- Sliding catch for a DIN rail timer relay. It snaps behind the rail's lower lip as the relay is pushed on. A 3.5 mm flat screwdriver draws it down to release.
- Sizes in mm: heights from the case's lower edge, depths back from the rail's front face.
- Rail lip: 1 thick, edge at height 23.15. Nothing may stand deeper than 5.5.
- Channel, heights 0 to 22.85, loaded from above: 12.9 wide, narrowing to 12.5 at the top, where it is 3.35 deep. Below height 3.5 it widens to 14.5. Its rear is open 3.4 wide up to height 8, 10 wide above. Its front wall is bevelled away at 45° below height 4.4, 11.8 wide, to let the screwdriver in.
- Return spring: coil, 2.7 across, 10 free, 2.2 N/mm, on a central stud 1.8 wide, 2.4 deep, heights 4 to 5.8.
- The lip pushes back with 86 N; release takes 30 N at most.
- -20 to +60 °C; 200,000 a year.

A light spring has to hold 86 N, so the nose has two slopes. The first, 38° to the slide, wedges the lip forwards. The last millimetre is at 14°, where friction of 0.2 at each of lip and channel stops it slipping. A ramp behind lets the rail push the latch down.

Moulded acetal slides dry and bends without breaking. Two prongs 0.9 mm thick give 0.75 mm on the way in, a strain of 1.5 × 0.9 × 0.75 / 7.5² = 1.8%, then catch under the channel's steps.

The body is 12.2 mm wide and laps the channel's rear lips by 1.1 mm a side; these take the pull.

The stem's pocket is 9.2 mm long, so the 10 mm spring stays in during assembly. On the stud it is 8 mm long and gives 4.4 N, rising to 9.9 N after 2.5 mm, where a peg stops the latch. The tip then clears the lip by 0.4 mm. The eye, 4.4 × 1.6 mm, takes the screwdriver.

CAD program (CadQuery, mm):

```python
"""Latch."""

import math

import cadquery as cq

HEIGHT = 81
BACK = -5.4
RECESS = 35.3
PLAY = 0.1
MID = HEIGHT / 2
RAIL_LO = MID - RECESS / 2
CHANNEL_D = 3.55
OPENING_W = 10
SLOT_W = 3.4
LIP_Z = 8
LATCH_W, LATCH_FRONT, LATCH_BACK, LATCH_RAIL, LATCH_REACH, LATCH_STROKE = 12.2, -0.1, -3.2, 1.2, 2.4, 2.5
HEAD_Z, FINGER_Z, CROSS_Z, NUB_X, NUB_D = 20.3, (16.4, 18.3), (11, 13.1), -2.5, 2.8
LIP_SLOT = (0.2, 1.3, 1.55)  # at the root, knee and tip of the nose, for rail lips of 1 to 1.5
SPRING_D = 2.7
SPRING_L = 8
SPRING_Y = -1.45
STUD_W = 1.8
STUD_H = 2.4
STUD_HI = 5.8
SLEEVE_W = 4.6
PRONG_T, PRONG_BARB, PRONG_Z, PEG_T = 0.9, 0.9, 3.5, 2
EYE, EYE_Z, PULL_W, PULL_Z = (4.4, 1.6), 2.8, 7.6, (0.5, 5.2)


def rect(u0, u1, v0, v1):
    return [(u0, v0), (u1, v0), (u1, v1), (u0, v1)]


def both_sides(half):
    return half + [(-u, v) for u, v in reversed(half)]


def latch_groove():
    """The spring's pocket, and the narrower way by which the stud reaches it."""
    r = SPRING_D / 2 + PLAY
    pocket = (
        cq.Workplane("XY", origin=(0, SPRING_Y + r, PULL_Z[1] - 0.6))
        .slot2D(4 * r, 2 * r, 90)
        .extrude(STUD_HI + SPRING_L - (PULL_Z[1] - 0.6))
    )
    way = (
        cq.Workplane("XY")
        .polyline(rect(-STUD_W / 2 - 0.2, STUD_W / 2 + 0.2, -STUD_H - 0.2, 0))
        .close()
        .extrude(STUD_HI + LATCH_STROKE + 0.3)
    )
    return pocket.union(way)


half, inner, top, sleeve = LATCH_W / 2, LATCH_W / 2 - LATCH_RAIL, RAIL_LO + LATCH_REACH, STUD_HI + SPRING_L + 0.9
depth = LATCH_FRONT - LATCH_BACK
front = cq.Workplane("XZ", origin=(0, LATCH_FRONT, 0))

# The barbs of two prongs spring out under steps of the channel and stop the latch's rise
prong = [(half - PRONG_T, CROSS_Z[0]), (half - PRONG_T, 1), (half, 1), (half + PRONG_BARB, PRONG_Z - 0.5),
         (half + PRONG_BARB, PRONG_Z), (half, PRONG_Z)]
latch = (
    front.polyline(both_sides([*prong, (half, RAIL_LO)]))
    .close()
    .extrude(depth)
    .edges("|Y")
    .filter(lambda e: abs(e.Center().z - CROSS_Z[0]) < 0.01)
    .fillet(0.4)
)
window = front.polyline(rect(-inner, inner, CROSS_Z[1], HEAD_Z)).close().extrude(depth).edges("|Y").fillet(0.4)
nub_r = NUB_D / 2
nub_z = FINGER_Z[1] - nub_r
finger = (
    front.moveTo(inner, FINGER_Z[0])
    .lineTo(NUB_X + math.sqrt(nub_r**2 - (nub_z - FINGER_Z[0]) ** 2), FINGER_Z[0])
    .threePointArc((NUB_X - nub_r, nub_z), (NUB_X, FINGER_Z[1]))
    .lineTo(inner, FINGER_Z[1])
    .close()
    .extrude(depth)
)
pull = front.polyline(rect(-PULL_W / 2, PULL_W / 2, *PULL_Z)).close().extrude(depth).edges("|Y").fillet(1)

# The stem sheathes the spring and ends in an eye for the screwdriver
stem = (
    cq.Workplane("XY", origin=(0, 0, PULL_Z[0]))
    .polyline(rect(-SLEEVE_W / 2, SLEEVE_W / 2, SPRING_Y - SLEEVE_W / 2, LATCH_FRONT))
    .close()
    .extrude(sleeve - PULL_Z[0])
    .edges("|Z and <Y")
    .fillet(2)
)
eye = cq.Workplane("XZ", origin=(0, 0, EYE_Z)).rect(*EYE).extrude(-BACK).edges("|Y").fillet(0.4)
latch = latch.cut(window).union(finger).union(pull).union(stem).cut(eye).cut(latch_groove())

# The nose wedges the rail's lip against the floor; it is narrower where it stands between the channel's lips
root, knee, tip = LIP_SLOT
nose = (
    cq.Workplane("YZ")
    .polyline([(-root, RAIL_LO - 1), (-root, RAIL_LO), (-knee, top - 1), (-tip, top), (-tip - 0.5, top),
               (BACK + PLAY, RAIL_LO - 0.2), (BACK + PLAY, RAIL_LO - 1)])
    .close()
    .extrude(half, both=True)
)
latch = latch.union(nose)
for way in (-1, 1):
    latch = latch.cut(
        cq.Workplane("YZ", origin=(way * (OPENING_W / 2 - 0.4), 0, 0))
        .polyline(rect(BACK, LATCH_BACK, HEAD_Z, top))
        .close()
        .extrude(way * (half - (OPENING_W / 2 - 0.4)))
    )

# At the end of the stroke the peg meets the ledge at height 8, where the channel's rear opening narrows
peg = LIP_Z + LATCH_STROKE
latch = latch.union(
    front.polyline(rect(SLOT_W / 2, half - PRONG_T - 1, peg, peg + PEG_T))
    .close()
    .extrude(CHANNEL_D + 1.1 + LATCH_FRONT)
)

result = latch
```
